This is the face of a wall barometer with thermometer and hygrometer. Positions are from the main pointer's axis, angles clockwise from the top.

- Pressure: 28.8 to 31.2 inHg over 220 degrees, with 30 at the top, and a second ring in mmHg. The pointer's tip sweeps at 64.5 mm.
- Temperature (-40 to 140 °F) and humidity (0 to 100%): 270 degrees each, centred 36 mm below and 36 mm left and right. Their pointers reach 18 mm.
- A bush with a 3 mm seat sits at each small centre; a 1 mm spindle passes the main one.
- A plastic ledge supports the face from 83.8 to 85.2 mm, and a ring clamps it there. Three tapered 2 mm pegs at 87.3 mm, at 0, 120 and 240 degrees, key it. The plastic may shrink.
- The case is 178.8 mm wide inside.
- The shop can't print. 50,000 a year.

With no printing, the marks have to be cut. The dial is painted aluminium 5052 sheet, and each tick is engraved 0.05 mm deep, through the blue paint to bright metal. The sheet is 0.61 mm thick, so 0.56 mm of it remains under a tick. A press blanks the outline and the holes, and a laser engraves the ticks and figures. The paint is only some 0.02 mm thick, so they need go no deeper. They cover about 480 mm², so 24 mm³ must go, and a 100 W pulsed laser removes some 10 to 20 mm³ of aluminium a minute. That is 1.2 to 2.4 minutes a dial, or 1,000 to 2,000 hours a year, which one laser can do. Marks 0.3 mm deep would be too slow for 50,000 a year: 144 mm³ and 7 to 14 minutes a dial, or 6,000 to 12,000 hours.

The disc is 177.6 mm across, which leaves about 0.6 mm to the case all round. Three radial notches, 2.2 mm wide, fit the pegs closely sideways, so the small centres land over their shafts. Inward they leave 0.6 mm, so the plastic can shrink without buckling the sheet.

Pressure ticks stand every 0.02 inHg, from 64.5 to 68 mm, just outside the pointer's tip. They are longer at every tenth and widest at whole inches. The mmHg ring lies inside them. The small scales start at 17.5 mm, under their pointers' tips. The centre hole is 3.5 mm, well clear of the spindle.

Without figures nobody can read a value, or tell the thermometer from the hygrometer. So the laser engraves them with the ticks, upright and in plain strokes: 29, 30 and 31, 5 mm high, centred at 73 mm; the tens of mmHg, 3 mm high, at 56 mm; and every 20 °F and 20%, 2.5 mm high, 14 mm from the small centres. Each scale has its unit too: inHg stands above the 30, at 79 mm, and mmHg inside its ring, at 50 mm, both 3 mm high; °F and % stand in the gaps at the bottom of the small ones.

CAD program (CadQuery, mm):

```python
"""Dial."""

import cadquery as cq

PLAY = 0.1
DIAL_T = 0.61
DIAL_R = 88.8
KEYS = 3
KEY_R = 87.3
KEY_D = 2
DIAL_HOLE = 3.5
TICK_DEPTH = 0.05  # just through the paint
BARO_SWEEP, BARO_SPAN = 220, 2.4  # 28.8 to 31.2 inHg
SUB_SWEEP, SUB_AT = 270, {"thermo": (-36, -36), "hygro": (36, -36)}
SEAT_D = 3
# Strokes of the figures and letters, through grid points: "04" is x = 0, y = 4. They stand on y = 1 and reach 5; "o" is the degree sign
STROKES = {
    "0": ["01 21 25 05 01"],
    "1": ["11 15 04"],
    "2": ["05 25 23 03 01 21"],
    "3": ["05 25 21 01", "13 23"],
    "4": ["21 25 02 22"],
    "5": ["25 05 03 23 21 01"],
    "6": ["25 05 01 21 23 03"],
    "7": ["05 25 11"],
    "8": ["03 23 21 01 05 25 23"],
    "9": ["23 03 05 25 21 01"],
    "-": ["03 23"],
    "%": ["11 35", "04 14 15 05 04", "31 41 42 32 31"],
    "o": ["04 14 15 05 04"],
    "F": ["01 05 25", "03 13"],
    "H": ["01 05", "21 25", "03 23"],
    "g": ["21 01 03 23 20 00"],
    "i": ["01 03", "04 05"],
    "m": ["01 03 43 41", "21 23"],
    "n": ["01 03 23 21"],
}


def ticks():
    """Each tick as (centre of its scale, angle, inner radius, outer radius, width)."""
    per_inch = BARO_SWEEP / BARO_SPAN
    for i in range(-60, 61):  # 0.02 inHg
        yield (0, 0), i * 0.02 * per_inch, 64.5 if i % 5 else 63, 68, 0.3 if i % 5 else 0.45 if i % 50 else 0.9
    for mm in range(733, 792):  # 1 mmHg
        yield (0, 0), (mm / 25.4 - 30) * per_inch, 55 if mm % 10 == 5 else 60, 61.5, 0.3 if mm % 10 else 0.75
    for centre, steps in zip(SUB_AT.values(), (90, 100)):  # 2 F from -40, 1% from 0
        for i in range(steps + 1):
            yield centre, SUB_SWEEP * (i / steps - 0.5), 17.5, 19.5 if i % 5 else 20.5, 0.3 if i % 10 else 0.45


def figures():
    """Each figure and unit as (centre of its scale, angle, distance from there, height, text)."""
    per_inch = BARO_SWEEP / BARO_SPAN
    for inches in (29, 30, 31):
        yield (0, 0), (inches - 30) * per_inch, 73, 5, str(inches)
    for mm in range(740, 791, 10):
        yield (0, 0), (mm / 25.4 - 30) * per_inch, 56, 3, str(mm)
    yield (0, 0), 0, 79, 3, "inHg"
    yield (0, 0), 0, 50, 3, "mmHg"
    for centre, low, high, unit in zip(SUB_AT.values(), (-40, 0), (140, 100), ("oF", "%")):
        for value in range(low, high + 1, 20):
            yield centre, SUB_SWEEP * ((value - low) / (high - low) - 0.5), 14, 2.5, str(value)
        yield centre, 180, 14, 2.5, unit


def engraved(text, height):
    """The strokes of a text, centred on the origin."""
    grid, wide, left, lines = 0.225 * height, 0.1 * height, 0, []
    for letter in text:
        for line in STROKES[letter]:
            points = [cq.Vector(left + int(x), int(y) - 3) for x, y in line.split()]
            lines += zip(points, points[1:])
        left = max(end.x for _, end in lines) + 1
    middle = cq.Vector((left - 1) / 2, 0)
    for start, end in lines:
        along = end - start
        stroke = cq.Solid.makeBox(along.Length * grid + wide, wide, TICK_DEPTH, cq.Vector(-wide / 2, -wide / 2, -TICK_DEPTH))
        yield stroke.moved(cq.Location(cq.Plane((start - middle) * grid, along, cq.Vector(0, 0, 1))))


dial = (
    cq.Workplane("XY")
    .circle(DIAL_R)
    .circle(DIAL_HOLE / 2)
    .pushPoints(list(SUB_AT.values()))
    .circle(SEAT_D / 2)
    .extrude(-DIAL_T)
    .polarArray(KEY_R + 1.5, 90, 360, KEYS)  # notches, deep enough for the back to shrink
    .slot2D(4 + KEY_D + 2 * PLAY, KEY_D + 2 * PLAY)
    .cutBlind(-DIAL_T)
)

marks = [
    cq.Solid.makeBox(wide, outer - inner, TICK_DEPTH, cq.Vector(-wide / 2, inner, -TICK_DEPTH)).moved(
        cq.Location(cq.Vector(*centre), cq.Vector(0, 0, 1), -angle)
    )
    for centre, angle, inner, outer, wide in ticks()
]
marks += [  # turned back by their angle, the figures stand upright
    stroke.moved(
        cq.Location(cq.Vector(*centre), cq.Vector(0, 0, 1), -angle)
        * cq.Location(cq.Vector(0, distance), cq.Vector(0, 0, 1), angle)
    )
    for centre, angle, distance, height, text in figures()
    for stroke in engraved(text, height)
]

result = dial.cut(cq.Workplane("XY").newObject(marks))  # each by itself, as strokes overlap
```
